This plate holds the hydraulic travel motor that turns a track's sprocket. Dimensions are from the sprocket's axis and the track's middle plane.

The motor sits inboard, its flange face 60 mm from the middle plane. It has a 160 mm spigot, 10 high, and four 18 mm holes on a 200 circle at 45 degrees; the flange is 180 square and 20 thick. Behind the axis an upright plate, 180 high and centred on it, has its front face at 180. Two 10 mm ribs brace the inboard side from there, 60 above and below the axis and 70 long.

The track's guide horns pass 38 from the middle plane. Its inner face runs round the axis at 149 radius. The horns stand 24 in from that face, to 125 radius, where they taper to 34 from the middle plane. The track can shift 4 sideways on the sprocket. At the middle plane act 13.6 kN rearward and, on a kerb, 17 kN upward; the motor adds 2,140 N m. Mud everywhere. Two per machine, 120 a year.

There are 22 mm between the motor's face and the horns, so I use 20 mm S355 plate, laser-cut. The 160 bore is then milled and four M16 threads tapped right through. With the threads in the plate, no nuts are needed on the track side.

It is welded to the upright along a root 160 high. The track pull acts 50 mm from the plate's mid-thickness: 0.68 kN m over 10.7 cm³ is 64 MPa. Kerb load and torque add 5.2 kN m in the plate's own plane, over 85 cm³: 61 MPa. Together that is about 125 MPa before twist, against a yield near 350, and the ribs help.

The face is 210 high, to leave metal round the bolts. Square front corners would reach 148.5 mm, half a millimetre from the track. A 35 mm radius would stop them at 134. That clears the track's inner face, but not its horns: the corners would still reach 9 mm into their path. The gap beside them is 4.6 mm there and the track can shift 4, so a little weld distortion or wear would let the horns strike the plate. So the corners get a 70 mm radius. They stop at 119.5, 5.5 mm short of the horns, and leave 11.5 mm of metal outside the M16 threads.

The outline is the same above and below the axis, so one part serves both sides.

CAD program (CadQuery, mm):

```python
"""Motor plate.

The origin is on the sprocket's axis, in one face of the plate and not in the track's middle plane; x points forward and y up.
"""

import cadquery as cq

SPROCKET_X = 1305
BEAM_X = (-373, 1110)
NOSE_T = 15
NOSE_H = 180
MOTOR_PLATE_T = 20
MOTOR_PLATE_H = 210
MOTOR_SPIGOT = 160
MOTOR_PCD = 200

# Four-bolt motor face: spigot 160, M16 on a 200 circle
root, half = BEAM_X[1] + NOSE_T - SPROCKET_X, MOTOR_PLATE_H / 2

result = (
    cq.Workplane("XY")
    .polyline([(root, 10 - NOSE_H / 2), (-half, -half), (half, -half), (half, half), (-half, half), (root, NOSE_H / 2 - 10)])
    .close()
    .extrude(MOTOR_PLATE_T)
    .edges("|Z and >X")
    .fillet(70)  # keeps the corners inside the track's horns, whose tips run at 125
    .faces(">Z")
    .workplane(origin=(0, 0, 0))
    .hole(MOTOR_SPIGOT)
    .polarArray(MOTOR_PCD / 2, 45, 360, 4)
    .hole(16)
)
```
